Design the punch that drives the stone out of a cherry. On the way back it must lift the pitted fruit until a fixed nose strips it off.

Datum: the tip's lowest point, z up. The upper end is pressed into a plastic cap, in a socket from z = 164 to 187.5. The socket is 5.64 mm wide at its mouth and 5.15 mm at its closed end, where two flats 4.4 mm apart fill the last 6 mm.

The punch threads through a return spring 8.2 mm inside. At rest its tip stands 0.5 mm above the nose's throat, which is 8 mm across and 1.5 mm long. The stroke is 70 mm. At its end the tip passes a rubber wiper with four flaps, 6.5 mm apart across their corners; the gaps between them lie at 45° to the socket's flats.

Stones are 8 to 12 mm across. The push is up to 60 N along the axis. Fruit acid, washing, food contact. Yearly need: 60,000.

Stainless 304 resists fruit acid and forms well cold. It only has to cut cherry skin, so it is not hardened. The punch is headed from 5.5 mm wire, the tip is trimmed and the necks are rolled.

The rod stands 164 mm out of its socket. As a cantilever it buckles at 9.87 × 193,000 × 44.9 / (4 × 164²) = 795 N, far above 60 N.

The tip is 7.5 mm across its corners, so it still passes the spring and the throat. It is trimmed to a 5.6 mm square, which clears the wiper's flaps. A 3 mm deep hollow in its end centres the stone and bevels the square into four points that pierce the skin.

Above the tip are three necks, 4.5 mm across, in which the fruit hangs on the way up. Each is 1.2 mm long, shorter than the throat, so it cannot catch there.

The top 14 mm taper to suit the socket, and two flats 4.4 mm apart turn the points into line with the gaps in the wiper.

CAD program (OpenSCAD, mm):

```openscad
// Punch.

$fn = 96;

DRAFT = 0.6;
SLOPE = tan(DRAFT);
ROD_D = 5.5;
ROD_SEAT = 20;
KNURL_L = 6;
ROD_FLATS = 4.4;
FLATS_L = 6;
NECK_D = 4.5;
NECK_L = 1.2;  // shorter than the nose's throat, so that they cannot catch in it
NECKS = [7, 10, 13];
TIP_D = 7.5;
TIP_W = 5.6;
TIP_H = 4;
TIP_ROOT = 6;
TIP_HOLLOW = 3;
PUNCH_L = 187.5;
eps = 0.01;

// What two flats take off the punch's upper end. They key it in the cap, its four points in line with the gaps between the wiper's flaps.
module flats() {
    for (side = [-1, 1])
        translate([side * (ROD_FLATS + ROD_D) / 2, 0, (eps - FLATS_L) / 2])
            cube([ROD_D, ROD_D, FLATS_L + eps], center = true);
}

// The punch before its tip is trimmed square and its necks are rolled: [radius, height].
// The hollow in its end centres the stone, and bevels the square tip to four points.
function punch_profile() =
    let (r = ROD_D / 2, tip = TIP_D / 2, taper = ROD_SEAT - KNURL_L)
    [
        [0, TIP_HOLLOW], [tip - 1.7, TIP_HOLLOW - 0.7], [tip - 0.4, 0], [tip - 0.3, 0], [tip, 1], [tip, TIP_H], [r, TIP_ROOT],
        [r, PUNCH_L - taper], [r - taper * SLOPE, PUNCH_L], [0, PUNCH_L]
    ];

module punch() {
    difference() {
        rotate_extrude() polygon(punch_profile());

        for (z = NECKS)  // on the way up the cherry hangs on the tip and in these necks
            translate([0, 0, z])
                linear_extrude(NECK_L)
                    difference() {
                        circle(r = ROD_D);
                        circle(d = NECK_D);
                    }

        translate([0, 0, -eps])
            linear_extrude(TIP_ROOT + eps)
                difference() {
                    circle(r = TIP_D);
                    square(TIP_W, center = true);
                }

        translate([0, 0, PUNCH_L]) flats();
    }
}

punch();
```
